A robot's column has a service opening on its left side, across the seam of its front and rear covers. A technician opens it before the rear cover comes off. Design its lid.

Datum: the middle of the opening, on the plane of its ledges; y to the rear, z up, x outward.
- The opening is 68 mm in y and 90 mm in z, with 14 mm corners. Its top and bottom edges rise by 0.12 mm per mm to the rear.
- Ledges about 4 mm wide run down the front and rear edges only. The covers' walls are 3 mm thick.
- The covers' skin lies at x = 3.4 in the middle and curves in toward front and rear; the lid must continue it.
- The front-to-rear width of the opening varies by a few tenths between robots.
- At least 20 mm is free behind the ledges, but only about 5 mm behind the rear half of the top edge, where the rounded underside of the robot's tray begins.
- It comes off by hand, with under 30 N, and no fastener may show. 2,000 a year.

With no visible fastener and few openings in its life, the lid can snap in with catches moulded on it. ABS is springy enough, and injection moulding gives the curved skin and the catches in one piece, with two slides for the barbs.

The varying width rules out catches at front and rear. They go at the top and bottom, where the gap is 0.3 mm; front and rear keep 0.6 mm and rest on the ledges.

Behind the top and the bottom edge lies a bar 36 mm long and about 1.3 mm thick, joined to the lid only over its middle 4 mm. A 1.5 mm slot frees the rest. The bar reaches 4 mm back, which just clears the tray. A barb at each end reaches 0.65 mm behind the wall, with a sloped face that lets it go at a pull. Bending 0.65 mm over the 11 mm from root to barb strains the plastic by 1.5 × 1.4 × 0.65 / 11² = 1.1%. That is bearable for rare use, but should be tried on the first mouldings.

The barb's slope sets the pull. Bending one arm takes 2200 × 4 × 1.3³ × 0.65 / (4 × 11³) = 2.4 N. The slope runs 0.65 mm across in 0.95 mm of depth, from the wall's inner corner to a crest 1.15 mm behind the plane of the ledges, a ratio of 0.68. With a friction of 0.5, usual for ABS, the four barbs need 4 × 2.4 × (0.5 + 0.68) / (1 − 0.5 × 0.68) = 17 N, and the limit is 30 N. A shorter slope, 0.95 mm across in 0.65 mm of depth, has a ratio of 1.46 and would need 70 N.

The lid is flush, and no finger enters gaps of 0.3 and 0.6 mm. So its lower edge has a notch, 10 mm wide and 2 mm deep, between the bar's joined middle and its rear barb. Through it a fingernail or the tip of a flat screwdriver hooks into the slot behind the lid. There the slot is cut 0.7 mm further into the lid, which leaves a lip about 1 mm thick; otherwise it would be up to 1.8 mm, too thick for a short nail to reach behind.

The model, in FreeCAD:

```python
"""Left hatch. Its origin is the brief's datum, but its axes are named otherwise: x to the rear, y up, z outward. The column's skin is built in the robot's frame, and then moved."""

import math
import FreeCAD as App
import Part
from FreeCAD import Vector

FRONT, REAR = -1, 1
SIDES = (1, -1)
DRAFT = 0.75  # on the edges of openings, wells and trims
SEAM = 0.3  # gap between neighbouring covers
SIDE_SEAM = 0.6  # between front and rear shells, and beside the hatches: it takes up the scatter of the column frame's depth
COLUMN_ROWS = ((360, 84, 72, 76, 2.9), (420, 91, 85, 87, 2.9), (500, 97, 95, 95, 2.9), (590, 102, 101, 100, 2.9), (690, 104, 104, 102, 2.9), (850, 104, 104, 102, 2.9))
HATCH_X, HATCH_Z, HATCH_SIZE, HATCH_R, HATCH_SLOPE, HATCH_LEAN = 99, 612, (68, 90), 14, 0.12, 1.7


def tan(degrees):
    return math.tan(math.radians(degrees))


def even(rows, count):
    """Rows at even steps, on curves that pass through the given ones and never overshoot them."""
    steps = [math.hypot(b[0] - a[0], max(abs(v - u) for u, v in zip(a[1:], b[1:]))) for a, b in zip(rows, rows[1:])]
    rates = [[(v - u) / h for u, v in zip(a, b)] for a, b, h in zip(rows, rows[1:], steps)]
    slopes = [rates[0], *([2 * p * q / (p + q) if p * q > 0 else 0 for p, q in zip(a, b)] for a, b in zip(rates, rates[1:])), rates[-1]]
    out = []
    for i in range(count):
        s, k = i * sum(steps) / (count - 1), 0
        while k < len(steps) - 1 and s > steps[k]:
            s, k = s - steps[k], k + 1
        t, h = s / steps[k], steps[k]
        out.append([(1 + 2 * t) * (1 - t) ** 2 * a + t * (1 - t) ** 2 * h * p + t * t * (3 - 2 * t) * b + t * t * (t - 1) * h * q
                    for a, b, p, q in zip(rows[k], rows[k + 1], slopes[k], slopes[k + 1])])
    return out


def spline(points, first, last):
    """A smooth cubic through points at parameters 0, 1, 2..., with the given derivatives at its ends."""
    shares, ways = [0], [first]
    for a, b in zip(points, points[2:]):
        shares.append(1 / (4 - shares[-1]))
        ways.append(((b - a) * 3 - ways[-1]) * shares[-1])
    ways.append(last)
    for k in range(len(points) - 2, 0, -1):
        ways[k] = ways[k] - ways[k + 1] * shares[k]
    inner = [p * 2 - q + (v * 2 + w) * (1 / 3) for p, q, v, w in zip(points[1:], points[2:], ways[1:], ways[2:])]
    poles = [points[0], points[0] + first * (1 / 3), *inner, points[-1] - last * (1 / 3), points[-1]]
    curve = Part.BSplineCurve()
    curve.buildFromPolesMultsKnots(poles, [4] + [1] * (len(points) - 2) + [4], [float(k) for k in range(len(points))], False, 3)
    return curve.toShape()


def arch(z, half, y0, y1, n, lean, spans=12):
    """Half a superellipse at height z, from (half, y0) over (0, y1) to (-half, y0). Its sides lean in by lean, the draft."""
    deep, turns = y1 - y0, [k * math.pi / 400 for k in range(401)]
    rise = [abs(math.sin(t)) ** (2 / n) if 0 < k < 400 else 0 for k, t in enumerate(turns)]
    fine = [Vector((half - lean * abs(deep) * r) * math.copysign(abs(math.cos(t)) ** (2 / n), math.cos(t)), y0 + deep * r, z) for t, r in zip(turns, rise)]
    run = [0]
    for a, b in zip(fine, fine[1:]):
        run.append(run[-1] + (b - a).Length)
    points = [fine[0]]
    for k in range(1, spans):
        s = run[-1] * k / spans
        i = max(j for j, length in enumerate(run) if length <= s)
        points.append(fine[i] + (fine[i + 1] - fine[i]) * ((s - run[i]) / (run[i + 1] - run[i])))
    points.append(fine[-1])
    ways = [Vector(-lean * abs(deep), way * deep, 0).normalize() * (run[-1] / spans) for way in (1, -1)]
    return spline(points, *ways)


def closed(edge):
    """An arch shut by its chord."""
    chord = Part.LineSegment(edge.Vertexes[-1].Point, edge.Vertexes[0].Point).toShape()
    return Part.Wire([edge, chord])


def half_body(rows, side, count):
    """The front or rear half of a lofted skin. It reaches a little past the seam at y = 0."""
    laid, wires = even([(r[0], r[1], r[2 if side == FRONT else 3], r[4]) for r in rows], count), []
    for k, (z, half, deep, n) in enumerate(laid):
        a, b = laid[max(k - 1, 0)], laid[min(k + 1, count - 1)]
        steep = math.hypot(1, (b[1] - a[1]) / (b[0] - a[0]))
        wires.append(closed(arch(z, half, -side * 2, side * deep, n, tan(1) * steep)))
    return Part.makeLoft(wires, True, False, False, 8)


def column(side):
    return half_body(COLUMN_ROWS, side, 12)


HATCH_SEAT = App.Placement(Vector(HATCH_X, 0, HATCH_Z),
                           App.Rotation(Vector(0, 1, 0), Vector(tan(HATCH_LEAN), 0, 1), Vector(1, 0, -tan(HATCH_LEAN)), "ZXY"))
CATCH_ROOT, CATCH_BARB, CATCH_GAP, CATCH_RELIEF = 2, (13, 18), 1.5, 3.2
CATCH_BAR = ((-1.7, 0), (-1.6, -4), (-0.4, -4), (-0.3, 0))  # outward across the edge, and out of the column
CATCH_RAMP = ((0.16, 0), (0.95, -1.15))  # it bears on the wall's inner corner, and lets go under 20 N
GRIP_X, GRIP = (3, 13), ((-CATCH_RELIEF, 1), (1, 1), (1, 5), (-2, 5), (-2, 2.2), (-CATCH_RELIEF, 2.2))  # a notch in the lower edge, undercut for a fingernail


def along_edge(section, end, x0, x1):
    """A section swept along the left hatch's top (1) or bottom (-1) edge, in the frame of its seat."""
    ring = [Vector(x0, end * (HATCH_SIZE[1] / 2 - SEAM + y) + x0 * HATCH_SLOPE, z) for y, z in section]
    return Part.Face(Part.makePolygon(ring + ring[:1])).extrude(Vector(1, HATCH_SLOPE, 0) * (x1 - x0))


def beside_root(section, end, start=CATCH_ROOT, stop=CATCH_BARB[1] + 0.5):
    return [along_edge(section, end, s * start, s * stop) for s in SIDES]


wide, high = HATCH_SIZE[0] / 2 - SIDE_SEAM, HATCH_SIZE[1] / 2 - SEAM


def outline(inset, z):
    """The hatch's rounded outline at height z, set in by inset."""
    radius, arcs = HATCH_R - SEAM, []
    for a, b in ((-1, -1), (1, -1), (1, 1), (-1, 1)):
        x = a * (wide - radius)
        centre = Vector(x, b * (high - radius * math.hypot(1, HATCH_SLOPE)) + x * HATCH_SLOPE, z)
        u, v = Vector(a, 0, 0), Vector(-b * HATCH_SLOPE, b, 0).normalize()
        if a * b < 0:
            u, v = v, u
        middle = (u + v).normalize()
        arcs.append([centre + way * (radius - inset) for way in (u, middle, v)])
    edges = []
    for arc, following in zip(arcs, arcs[1:] + arcs[:1]):
        edges.append(Part.Arc(*arc).toShape())
        edges.append(Part.LineSegment(arc[2], following[0]).toShape())
    return Part.Wire(edges)


front = column(FRONT).common(Part.makeBox(120, 120, 200, Vector(0, -120, 500)))
rear = column(REAR).common(Part.makeBox(120, 120, 200, Vector(0, 0, 500)))
skin = front.fuse(rear)

lid = Part.makeLoft([outline(0, 0), outline(8 * tan(DRAFT), 8)], True, True)
lid = lid.common(skin.transformed(HATCH_SEAT.inverse().toMatrix()))
for end in SIDES:
    lid = lid.cut(beside_root(((-CATCH_RELIEF, 0), (1, 0), (1, CATCH_GAP), (-CATCH_RELIEF, CATCH_GAP)), end))
    lid = lid.fuse(along_edge(CATCH_BAR, end, -CATCH_BARB[1], CATCH_BARB[1]))
    lid = lid.fuse(beside_root(((-1, 0), *CATCH_RAMP, (CATCH_RAMP[1][0], -1.6), CATCH_BAR[2], (-1, -4)), end, *CATCH_BARB))
lid = lid.cut(along_edge(GRIP, -1, *GRIP_X))

result = lid.removeSplitter()
Part.show(result)
```
